- Receiving aerial of a 27 or 40 MHz toy kart; it stands upright at the tail.
- Datum: the axis of its screw, on a flat deck 38.5 mm above the floor.
- The screw is 2.3 mm thick with a 4.4 mm head, and clamps the aerial under a solder tag that carries the signal.
- A cover lies over the screw. The only way out is a slot 1.6 mm wide and 1.5 mm high, 1.6 mm to one side of the screw. The cover's rear face is 6 mm behind the screw, the deck's edge 6.5 mm.
- At least 120 mm of upright length; nothing higher than 200 mm above the floor.
- Children bend it over, grab it and fall on it: it must spring back, and no cut end may point outward.
- Needed: 100,000 a year.

Bending over is the everyday load, so I want thin, hard wire: 0.6 mm stainless spring steel, formed in one pass on a wire bender. Bent to a radius R, its skin strains by 0.3/R. With a yield near 1,300 MPa it springs back from curves down to about 45 mm radius. A sharp fold will stay, which I accept.

The foot is an open hook of 1.6 mm radius to the wire's centre. It leaves 2.6 mm inside for the 2.3 mm screw, and both its legs lie under the head. One leg runs on through the slot and turns up on a 2.5 mm radius. The upright is then 8 mm behind the screw, clear of the cover.

The straight part is 135 mm long. At the top the wire turns over in a loop about 5 mm wide, and its cut end comes back to within half a millimetre of the upright. The tip is blunt without a cap, about 179 mm above the floor.

The model, in CadQuery:

```python
"""Wire aerial. The origin lies on the screw's axis, at the centre of the wire's foot: 0.3 mm above the deck. y points to the rear, z up."""

import math
import cadquery as cq

WHIP_D = 0.6
WHIP_EYE_R = 1.6
WHIP_RUN = 5.5
WHIP_BEND_R = 2.5
WHIP_L = 135
WHIP_LOOP_R = 2.2
WHIP_END = 1.5


def whip_path():
    """The kart's aerial: an eye round its screw, a run to the rear, the upright wire, and a closed loop that blunts the tip."""
    r, bend, loop, top = WHIP_EYE_R, WHIP_BEND_R, WHIP_LOOP_R, WHIP_BEND_R + WHIP_L
    y, low, q = WHIP_RUN + bend, top - WHIP_END, math.sqrt(0.5)
    line, arc = cq.Edge.makeLine, cq.Edge.makeThreePointArc
    V = cq.Vector
    return cq.Wire.assembleEdges([
        line(V(-r, WHIP_END, 0), V(-r, 0, 0)),
        arc(V(-r, 0, 0), V(0, -r, 0), V(r, 0, 0)),
        line(V(r, 0, 0), V(r, WHIP_RUN, 0)),
        arc(V(r, WHIP_RUN, 0), V(r, WHIP_RUN + bend * q, bend * (1 - q)), V(r, y, bend)),
        line(V(r, y, bend), V(r, y, top)),
        arc(V(r, y, top), V(r, y + loop, top + loop), V(r, y + 2 * loop, top)),
        line(V(r, y + 2 * loop, top), V(r, y + 2 * loop, low)),
        cq.Edge.makeTangentArc(V(r, y + 2 * loop, low), V(0, 0, -1), V(r, y + loop, low - loop)),
        line(V(r, y + loop, low - loop), V(r, y + loop - WHIP_END, low - loop)),
    ])


def make_wire_aerial():
    return (
        cq.Workplane("XZ", origin=(-WHIP_EYE_R, WHIP_END, 0))
        .circle(WHIP_D / 2)
        .sweep(whip_path(), transition="transformed")
    )


result = make_wire_aerial()
```
